Part of the clean air in a bottle-filling chamber leaves through its upright back wall, and at three places the amount must be set by hand, without tools, and then stay as set. At each place the wall has four level slots of 170 x 12 mm at 28 mm pitch, and an M6 thread 102 mm to either side of their common middle for thumb screws with heads 15 mm high. The deck's top lies 85 mm below that middle, and the deck lifts out past everything on the wall with a gap of only 22 mm; the part meets isopropanol vapour and daily wiping, and 60 are needed a year.

A flat slide with the same four slots as the wall does this with one moving piece. Slots over slots, it is fully open. Raised by half the pitch, 14 mm, its 16 mm bars cover the 12 mm slots with 2 mm to spare above and below.

The two screw slots are 20.2 x 6.2 mm, which gives an M6 screw just those 14 mm of travel. They lie below the middle, so the slide opens downward and closes upward. In its lowest position it still ends 15 mm above the deck. Tightening the thumb screws clamps it at any setting.

I mill it from 5 mm polypropylene sheet, which stands the solvent. With the 15 mm screw heads it stands 20 mm off the wall, inside the deck's 22 mm gap. A 10 mm slide would be in the way. The outline is 230 x 140 mm, enough to cover the lowest wall slot when it is raised.

CAD program (CadQuery, mm):

```python
"""Louvre."""

import cadquery as cq

THIN = 5
CORNER_R = 6
LOUVRE_SLOT = (170, 12)
LOUVRE_PITCH = 28
LOUVRE_TRAVEL = 14
LOUVRE_SCREW_X = 102

result = (
    cq.Workplane("XY")
    .box(2 * LOUVRE_SCREW_X + 26, 5 * LOUVRE_PITCH, THIN, centered=(True, True, False))
    .edges("|Z")
    .fillet(CORNER_R)
    .cut(
        cq.Workplane("XY")
        .rarray(1, LOUVRE_PITCH, 1, 4)
        .slot2D(*LOUVRE_SLOT)
        .extrude(THIN)
    )
    .cut(
        cq.Workplane("XY", origin=(0, -LOUVRE_TRAVEL / 2, 0))
        .rarray(2 * LOUVRE_SCREW_X, 1, 2, 1)
        .slot2D(LOUVRE_TRAVEL + 6.2, 6.2, 90)
        .extrude(THIN)
    )
)
```
